- Job: fills the space on a wheel shaft between a bearing and the wheel's hub, and gives a rotary seal something to run on.
- Datum: the bearing's outer end face. The hub's face is 7.5 mm from it.
- Shaft: 12.005 mm. The 12 mm bearing has to pass over this stretch first, so the shaft can't be thicker here.
- Seal: for a 16 mm shaft, 5 mm wide, lip 4 mm from the datum. It is already in its housing when the shaft, with this part on it, is pushed through, hub end first.
- A screw presses hub, this part and bearing ring together with 2.5 kN.
- 158 rpm, with rain, grit and hose water on the hub side. No water may creep along the shaft.
- 800 a year.

A rusty track would ruin a seal lip, so this is 303 stainless with the 16 mm outside plunge ground. Ground this way, the track has no spiral to pump water past the lip. It isn't hardened, so grit will wear it in time.

The bore is 12.03 mm, turned and reamed. That leaves 0.025 mm on the diameter for retaining compound, which holds the sleeve and closes the water's path along the shaft.

The hub end, the smaller, has 40 mm² of flat face, so 2.5 kN presses it with 62 MPa, which stainless stands. A second chucking faces it to 7.5 mm.

The hub end has a slim outside chamfer, 1 mm deep over 2 mm, for the seal's lip to ride up. It starts at 14 mm, as is usual for a 16 mm shaft. A new lip stands at about 15 mm, so a chamfer only 0.4 mm deep, which starts at 15.2 mm, could cut it with its corner. After grinding, the chamfer's corners are polished smooth. The bearing end has a 0.4 mm chamfer in the bore to start it on the shaft. The track stays full size for the first 5.5 mm, which is 1.5 mm past the lip.

CAD program (build123d, mm):

```python
"""Axle sleeve. The hub's shoulder and the seal's track. It goes on after the bearing, sealed to the axle with retaining compound; the hub screw presses it with 62 MPa."""

from build123d import *

LEAD_IN = 0.4
BEARING_ID = 12
BEARING_W = 8
OUTER_BEARING = -2
SLEEVE_D, SLEEVE_BORE, SLEEVE_Z = 16, BEARING_ID + 0.03, OUTER_BEARING + BEARING_W
HUB_SEAT = 13.5
SLEEVE_L = HUB_SEAT - SLEEVE_Z
LIP_RAMP, LIP_RAMP_L = 1, 2  # the seal's lip rides up it from 14 mm; its corners are polished smooth


def turned(profile):
    """A solid about z from its (radius, z) outline."""
    with BuildPart() as p:
        with BuildSketch(Plane.XZ):
            Polygon(*profile, align=None)
        revolve(axis=Axis.Z)
    return p.part


r, bore, c = SLEEVE_D / 2, SLEEVE_BORE / 2, LEAD_IN

result = turned([(bore + c, 0), (r, 0), (r, SLEEVE_L - LIP_RAMP_L), (r - LIP_RAMP, SLEEVE_L), (bore, SLEEVE_L), (bore, c)])
```
